Hold down a 6.8 kg battery in a cleaning robot that may be stood on any side for repair, so that 67 N can act in any direction. The pack measures 250 mm across (x), 215 mm along (y) and 66 mm high, and lies on 6 mm rubber pads on a steel plate. Origin: the pack's centre, on the plate. Two identical parts share the job, and M5 threads wait in the plate at (±138, 56.5) and (±138, −56.5). The pack's front top edge has a recess for plugs from x −78 to −24, which runs 40 mm back from the pack's end and must stay open. Everything goes in from above, through an opening that reaches x ±147, and a cover lies 10 mm above the pack. The space is dry. Yearly need: 4,000.

Each part must stop the pack from lifting, from sliding sideways and from sliding out at its own end. A hat-shaped strap with one extra lip does all three. Turned round, the same strap guards the other end.

It is 1.9 mm galvanised sheet, 20 mm wide, laser cut and bent; the space is dry, so zinc is enough. The legs stand 2 mm clear of the pack's sides. The feet end at x 145, inside the opening.

The lip is 40 mm wide and reaches about 14 mm down over the pack's end. It keeps to x ±20, 4 mm clear of the plug recess, and the strap itself passes 1 mm behind that recess. With the robot on its end, 67 N at the lip's tip bends it at about 41 MPa.

With the robot upside down, each foot carries 17 N over the 5.3 mm from leg to screw's head, which is about 7.5 MPa. With the robot on its end the feet fare worse. The 67 N at the lip's tip, 58 mm above the plate, tips the strap, and with 10 mm from screw to foot's edge it pulls each foot up with 67 × 58 / 2 / 10 = 194 N. That is about 86 MPa, and plain galvanised sheet may yield from about 140 MPa. So the feet set the sheet's thickness: 1.21 mm would do for the lip, but the feet would then see about 255 MPa and could bend. The bends' inside radius is 1.9 mm like the sheet, so legs and lip stand 2 mm clear of the pack; at 1.3 mm the bends would press on its edges. The top is level with the pack on its uncompressed pads, so it retains the pack and doesn't squeeze it.

The model, in CadQuery:

```python
"""Battery strap. A hat section; the lip toward +y goes down over the battery's end.
The origin lies on the plate, midway between the strap's two screws: 56.5 mm toward +y from the pack's centre."""

import cadquery as cq

SIDES = (1, -1)
STRIP = 1.9  # the feet need it when the robot stands on its end
BATTERY_SIZE = (250, 215, 66)
PAD = 6
STRAP_OFF, STRAP_X, STRAP_W, LIP_W = 56.5, 138, 20, 40

# Legs and lip stand 2 mm clear of the pack, so that the bends, of inside radius t, miss its edges.
t, wall, top = STRIP, BATTERY_SIZE[0] / 2 + 2, PAD + BATTERY_SIZE[2]
end, foot = BATTERY_SIZE[1] / 2 - STRAP_OFF + 2, STRAP_X + 7

hat = (
    cq.Workplane("XZ")
    .moveTo(0, top)
    .lineTo(wall - t, top)
    .tangentArcPoint((t, -t))
    .lineTo(wall, 2 * t)
    .tangentArcPoint((2 * t, -2 * t))
    .lineTo(foot, 0)
    .lineTo(foot, t)
    .lineTo(wall + 2 * t, t)
    .tangentArcPoint((-t, t))
    .lineTo(wall + t, top - t)
    .tangentArcPoint((-2 * t, 2 * t))
    .lineTo(0, top + t)
    .close()
    .extrude(STRAP_W / 2, both=True)
    .mirror("YZ", union=True)
)

lip = (
    cq.Workplane("YZ")
    .moveTo(0, top)
    .lineTo(end - t, top)
    .tangentArcPoint((t, -t))
    .lineTo(end, top - t - 12)
    .lineTo(end + t, top - t - 12)
    .lineTo(end + t, top - t)
    .tangentArcPoint((-2 * t, 2 * t))
    .lineTo(0, top + t)
    .close()
    .extrude(LIP_W / 2, both=True)
)

holes = (
    cq.Workplane("XY")
    .pushPoints([(s * STRAP_X, 0) for s in SIDES])
    .circle(2.75)
    .extrude(5, both=True)
)

result = hat.union(lip).cut(holes)
```
